On top of a drone's obstacle sensor, one upright infrared receiver has to pick up 940 nm echoes from the front, the rear and both sides. It needs a cover that lets this light in from all round, looks black, and keeps fingers and dust off.

Heights are from the underside of the sensor's roof, on the receiver's axis:

- The roof has a 5.5 mm round hole and is 2.2 mm thick; round the hole, its underside is flat to 8 mm across.
- The receiver's body is 3 mm in diameter with a rounded top at 3.1 mm, so it barely looks over the roof.
- Below, its flange and a black tube 6.2 mm across both end at −1.1 mm.
- The cover goes in from below and mustn't be pushed out from inside or pulled off from above.

Dry use, 0 to 40 °C. Make 100,000 a year.

The receiver's top is only 0.9 mm above the roof, so a clear cover would show it little from the sides. I let the cover gather the light instead: it stands 2.7 mm above the roof, and its inside is frosted, so that light from any side scatters down on to the receiver. The frost comes from the mould's core, the gloss outside from a polished cavity.

The material is acrylic dyed black, in a grade that passes infrared.

The body is 5.4 mm across, 0.1 mm less than the hole, and rounded almost to a hemisphere. Its hollow is 3.15 mm wide near the top and opens by 1° a side, which clears the receiver's body and leaves a wall of about 1.1 mm. There is 0.7 mm above the receiver.

A flange 7 mm across and 1 mm thick bears on the roof's underside, so the dome can't be pulled out. It fits the 1.1 mm above the black tube, which keeps it from dropping.

The model, in FreeCAD:

```python
"""Dome. z = 0 on top of its flange."""

import math
import FreeCAD as App
import Part
from FreeCAD import Vector

DRAFT = 1
DOME_D = 5.4


def tan(angle):
    return math.tan(math.radians(angle))


def post(at, root, tip, d):
    """A drafted boss or cored hole, d across at its tip."""
    height = abs(tip - root)
    return Part.makeCone(d / 2 + height * tan(DRAFT), d / 2, height, Vector(*at, root), Vector(0, 0, tip - root))


def pin(at, z0, z1, d):
    """A plain cylinder or hole."""
    return Part.makeCylinder(d / 2, abs(z1 - z0), Vector(*at, min(z0, z1)))


def top_edge(shape):
    return max(shape.Edges, key=lambda e: e.CenterOfMass.z)


def dome_hollow():
    """The receiver stands in it. Its face is frosted, and scatters light from all sides on to the receiver"""
    hollow = post((0, 0), -1, 3.8, DOME_D - 2.25)
    return hollow.makeFillet(DOME_D / 2 - 1.3, [top_edge(hollow)])


dome = pin((0, 0), 0, 4.9, DOME_D)
dome = dome.makeFillet(DOME_D / 2 - 0.2, [top_edge(dome)])
dome = dome.fuse(pin((0, 0), -1, 0, DOME_D + 1.6)).removeSplitter()
dome = dome.cut(dome_hollow())

result = dome
Part.show(result)
```
